- A solid wall between the two windings of a transformer coil: 120 V inside, up to 502 V outside, with a 10 kV impulse level.
- Inside it is an air duct, kept open by upright spacers. Their outer faces form an outline 120 wide and 190 deep with corners of about 32 radius. At front and rear the two spacers nearest the middle have 36 clear between them.
- The outer winding is laid taut straight onto this part.
- Heights from the coil's lower end: turns of both windings from 12 to 262, coil end at 274. Blocks clamp the coil between 0 and 274, and their force must reach the turns only.
- Neighbouring coils are 11 apart, so thickness at the sides counts.
- Hot spots reach 220 °C. The coil is varnished and baked.
- 9,000 a year.

With 10 kV to hold, the wall may have no straight gap through it, and that decides the seam.

- **Material and process:** aramid board 1 thick, die cut to about 584 x 268 and bent hot to the outline of the spacers. It suits 220 °C and adds only 2 to the coil's width; the air duct does the rest of the insulating.
- **Lapped seam:** the ends overlap by 16. A butt joint would leave an open slit from one winding to the other.
- **Joggle:** one end steps inward by 1.1 under the other, so the outer face has no ridge to lift the strip wound over it. The step takes 1.1 of the air duct, and only there.
- **Place of the seam:** in the middle of a short side. Lap and joggle together are 28 long and fit in the 36 between two spacers, so the step does not ride on one.
- **Height 268:** it ends 3 short of the coil at both ends, so no block can bear on it, and still stands 9 past the turns.

The model, in FreeCAD:

```python
"""Barrier. Parts the two windings. Its lower end is on z = 0, which is 3 above the coil's lower end.
The lap is drawn at the front, at -y; in the coil the part is turned half round, so that the lap lies in the rear duct, between the spacers."""

import math
import FreeCAD as App
import Part
from FreeCAD import Vector

leg_w = 66
stack = 102
winding_h = 250
margin = 12
coil_h = winding_h + 2 * margin
wedge_gap = 6
tube_play, tube_t, tube_r = 1, 2, 6
half_build = 8
duct = 10
side_duct = 8
barrier_t = 1
stick_end = 3  # sticks (the duct's spacers) and barrier end this far short of the coil's ends, so that the blocks bear on the turns alone
stick_l = coil_h - 2 * stick_end
wrap_lap, joggle_run, joggle_r, varnish = 16, 6, 4, 0.1


def grown(outline, by, ends=0):
    """A coil outline (half width, half depth, corner radius) after a further build, drawn out at front and rear by a duct."""
    return outline[0] + by, outline[1] + by + ends, outline[2] + by


tube_in = (leg_w / 2 + tube_play, stack / 2 + wedge_gap, tube_r)
secondary_in = grown(tube_in, tube_t)
secondary_out = grown(secondary_in, 2 * half_build, duct)
barrier_in = grown(secondary_out, side_duct, duct - side_duct)


def bent(points, t, radii):
    """The section of a strip of thickness t whose middle line runs through the points, bent to the inside radii."""
    spots = [Vector(x, y, 0) for x, y in points]
    ways = [(b - a).normalize() for a, b in zip(spots, spots[1:])]
    normals = [Vector(-w.y, w.x, 0) for w in (ways[0], *ways, ways[-1])]
    mitres = [(a + b) * (t / 2 / (1 + a.dot(b))) for a, b in zip(normals, normals[1:])]
    turns = [before.cross(after).z for before, after in zip(ways, ways[1:])]
    right = [r + t if turn > 0 else r for r, turn in zip(radii, turns)]
    left = [r if turn > 0 else r + t for r, turn in zip(radii, turns)]
    corners = [p - m for p, m in zip(spots, mitres)] + [p + m for p, m in zip(spots, mitres)][::-1]
    rounds = [0, *right, 0, 0, *left[::-1], 0]

    edges = []
    start = corners[0]
    for before, corner, after, radius in zip(corners, corners[1:], corners[2:] + corners[:1], rounds[1:]):
        if radius == 0:
            edges.append(Part.LineSegment(start, corner).toShape())
            start = corner
            continue
        back = (before - corner).normalize()
        ahead = (after - corner).normalize()
        half = back.getAngle(ahead) / 2
        setback = radius / math.tan(half)
        first = corner + back * setback
        middle = corner + (back + ahead).normalize() * (radius / math.sin(half) - radius)
        last = corner + ahead * setback
        edges.append(Part.LineSegment(start, first).toShape())
        edges.append(Part.Arc(first, middle, last).toShape())
        start = last
    edges.append(Part.LineSegment(start, corners[0]).toShape())
    return Part.Face(Part.Wire(edges))


def joggled(inner, t):
    """A strip laid once round a coil outline, one end stepped under the other: middle line, thickness and inside radii."""
    x, y, _ = grown(inner, t / 2)
    under = -y + t + varnish
    line = [(0, -y), (x, -y), (x, y), (-x, y), (-x, -y), (-2 * joggle_run, -y), (-joggle_run, under), (wrap_lap, under)]
    return line, t, [inner[2]] * 4 + [joggle_r] * 2


barrier_wrap = joggled(barrier_in, barrier_t)

strip = bent(*barrier_wrap).extrude(Vector(0, 0, stick_l))

result = strip
Part.show(result)
```
